The water tank of a misting toy, 8 ml or more. Datum: the mist disc's centre on the tank's front face; y points to the toy's belly.

- Disc 16 mm across, on a 1 mm silicone ring (9.2 inside, 15.5 outside). Its cap is held by 2.2 x 6.5 mm screws at (5.5, -12) and (-5.5, 12), which enter 5 mm.
- A felt wick with a 5 x 5 mm nose touches the disc from inside.
- Filling: through the belly, 4.9 mm behind the front. An 8 x 1.5 O-ring seals in a 10.3 mm bore from y = 23.1 to 24.9; an 8.3 mm hole follows, up to 25.9. A plug with a 6.5 mm soft stem closes it.
- Belly bosses for 2.2 mm screws end at x = ±16, y = 16.5, 11.4 mm behind the front.
- A cemented lid closes the rear, with a lip 2 mm deep inside the rim.
- Room: 20 mm behind the front, and 13 mm to each side at the disc's height; in height from y = -16.7, where the feelers' pegs end, to y = 23.1, where the O-ring's boss begins.
- No leaks. 100,000 a year.

The room of 13 mm to each side limits the width, so the box is 24 mm wide and gains its volume in height: 38.8 mm, with 15.3 mm of depth. With 1.4 mm walls the inside is 21.2 x 36 x 13.9 mm, or 10.6 ml, and the fittings take a little of that.

ABS is chosen because the lid can be solvent-cemented to it. The box is moulded open at the rear, and one slide forms the neck. The neck is 8 mm outside and 6 mm inside, and a low 9.6 mm foot carries the O-ring.

At the front, a 5.3 mm square window lets the wick through, and two ribs inside guide it. The disc's seal lies on a land sunk by 0.2 mm, where a narrow ring bead, 0.25 mm high, presses into it. A bead needs far less force from the cap than squeezing the full ring. The cap's screws go into blind bosses inside, so they open no leak. Two ears have open slots for the belly screws, so they draw with the box.

The part in build123d (millimetres):

```python
"""Tank."""

import math
from functools import cache
from build123d import *

DRAFT = 0.7
SLIGHT = 0.55
PLAY = 0.15
PILOT = 1.75
CLEAR = 2.5
BOSS_D = 4.6
LEAD_IN = 0.3
MOUTH_Z = 52
EAR_T = 2
PLUG_X = 84
PLUG_SEAT = 77.9
FILLER_D = 6
TANK_REAR, TANK_FRONT, TANK_HALF, TANK_LOW, TANK_TOP, TANK_WALL, TANK_EAR = 73.6, 88.9, 12, 36, 74.8, 1.4, (77.5, 16, 68.5)
NECK_D = 8
NECK_FOOT = (9.6, 75.1)
DISC_D = 16
SEAL_T = 1
SEAL_FITTED = 0.8
NOZZLE_SCREW = (5.5, -12)
SEAL_RING = (4.6, DISC_D / 2 - 0.25)
DISC_SEAT, SEAL_BEAD = DISC_D + 0.3, (0.5, 0.7, 0.25)  # the bead that the tank presses into the seal: width at its crest and at its foot, height
WICK_T = 5
SIDES = (1, -1)


def lean(depth, draft=DRAFT):
    return abs(depth) * math.tan(math.radians(draft))


def path(points, plane=Plane.XY, close=True):
    """Lines through the points; an entry of four numbers is an arc through the first two to the last two."""
    at, edges = lambda p: plane.from_local_coords((p[-2], p[-1], 0)), []
    for a, b in zip(points, points[1:] + points[:close]):
        edges.append(Edge.make_three_point_arc(at(a), at(b[:2]), at(b)) if len(b) == 4 else Edge.make_line(at(a), at(b)))
    return Wire(edges)


def across(profile, y0, y1):
    """A profile in x and z, drawn along y."""
    return Solid.extrude(Face(path(profile, Plane.XZ.offset(-y0))), (0, y1 - y0, 0))


def post(x, y, d, root, tip, draft=DRAFT):
    """A drafted boss or cored hole along z, d across at its tip."""
    plane = Plane((x, y, root), x_dir=(1, 0, 0), z_dir=(0, 0, tip - root))
    return Solid.make_cone(d / 2 + lean(tip - root, draft), d / 2, abs(tip - root), plane) if draft else Solid.make_cylinder(d / 2, abs(tip - root), plane)


def pilot(x, y, mouth, end):
    """The drafted hole that a tapping screw bites in."""
    return post(x, y, PILOT - 2 * lean(end - mouth, SLIGHT), mouth - math.copysign(1, end - mouth), end, SLIGHT)


def pad(x0, x1, y0, y1, root, tip, radius=0, draft=DRAFT):
    """A drafted rib, block or pocket along z, of these sizes at its tip."""
    wires = []
    for z, more in ((root, lean(tip - root, draft)), (tip, 0)):
        wire = Wire.make_rect(abs(x1 - x0) + 2 * more, abs(y1 - y0) + 2 * more, Plane(((x0 + x1) / 2, (y0 + y1) / 2, z)))
        wires.append(Face(wire).fillet_2d(radius + more, wire.vertices()).outer_wire() if radius else wire)
    return Solid.make_loft(wires, ruled=True)


def turned(profile, axis, plane):
    return Solid.revolve(Face(path(profile, plane)), 360, axis)


def ear(x, wall, seat, root, at):
    """A forked ear that grows from a wall and is drawn along z. Its screw stands at x and z = at, and its face at y = seat."""
    way, r, slim = math.copysign(1, at - root), CLEAR / 2, lean(3.4, SLIGHT)
    fork = across([(x - r - 0.1, at + 4 * way), (x - r, at), (x, at - way * r, x + r, at), (x + r + 0.1, at + 4 * way)], seat - EAR_T - 1, seat + 1)
    return pad(wall, x + math.copysign(3.4, x - wall), seat - EAR_T + slim, seat - slim, root, at + 3.4 * way, draft=SLIGHT).cut(fork).solid()


TANK_DEEP, TANK_Y0, TANK_Y1 = TANK_REAR - TANK_FRONT, TANK_LOW - MOUTH_Z, TANK_TOP - MOUTH_Z
NOZZLE_SCREWS = [(s * NOZZLE_SCREW[0], s * NOZZLE_SCREW[1]) for s in SIDES]


def tank_box(inset, root, tip, draft=DRAFT):
    return pad(inset - TANK_HALF, TANK_HALF - inset, TANK_Y0 + inset, TANK_Y1 - inset, root, tip, 2.4 - inset * 0.8, draft)


FILLER = Plane((0, -MOUTH_Z, PLUG_X - TANK_FRONT), x_dir=(1, 0, 0), z_dir=(0, 1, 0))  # its z counts toward the belly, as TANK_TOP and PLUG_SEAT do, with the disc's centre at MOUTH_Z


def filler_hole():
    return FILLER * post(0, 0, FILLER_D, TANK_TOP - TANK_WALL - 0.3, TANK_TOP + 40, 0)


def seal_bead(land):
    """Only this ring squeezes the disc's seal, with a force that the tank's wall and the cap can bear."""
    r, (crest, foot, high) = sum(SEAL_RING) / 2, SEAL_BEAD
    return turned([(r - foot / 2, land), (r + foot / 2, land), (r + crest / 2, land + high), (r - crest / 2, land + high)], Axis.Z, Plane.XZ)


@cache
def make_tank():
    """Its neck passes through the belly in an O-ring, so that what is spilt stays outside. But for the rear, which the lid closes, it has no other opening than the neck and the disc's."""
    (x, y, z), (foot, ledge), r, top = TANK_EAR, NECK_FOOT, NECK_D / 2, PLUG_SEAT - 0.1
    seat, at, nose, (boss_x, boss_y) = z - MOUTH_Z, x - TANK_FRONT, WICK_T / 2 + PLAY, NOZZLE_SCREW
    with BuildPart() as tank:
        add(tank_box(0, TANK_DEEP, 0))
        add([ear(s * y, s * (TANK_HALF - 0.5), seat, TANK_DEEP, at) for s in SIDES])
        add(FILLER * turned([(0, TANK_TOP - 0.5), (foot / 2, TANK_TOP - 0.5), (foot / 2, ledge), (r, ledge), (r, top - LEAD_IN), (r - LEAD_IN, top), (0, top)], Axis.Z, Plane.XZ))
        add(tank_box(TANK_WALL, TANK_DEEP - 1, -TANK_WALL), mode=Mode.SUBTRACT)
        add([*(post(*p, BOSS_D, -1, -7) for p in NOZZLE_SCREWS), pad(boss_x - 2, boss_x + 2, TANK_Y0 + 0.7, boss_y - 1, -1, -7)])  # the lower boss is tied to the wall
        add([pad(s * nose, s * (nose + 0.9), 3.5, 8.4, -1, -7) for s in SIDES])  # guides of the wick
        add([pad(-nose, nose, -nose, nose, 1, -2, draft=0), filler_hole(), *(pilot(*p, 0, -5.9) for p in NOZZLE_SCREWS)], mode=Mode.SUBTRACT)
        add(post(0, 0, DISC_SEAT, 1, SEAL_FITTED - SEAL_T, 5), mode=Mode.SUBTRACT)  # the seal's land
        add(seal_bead(SEAL_FITTED - SEAL_T))
    return tank.part


result = make_tank()
```
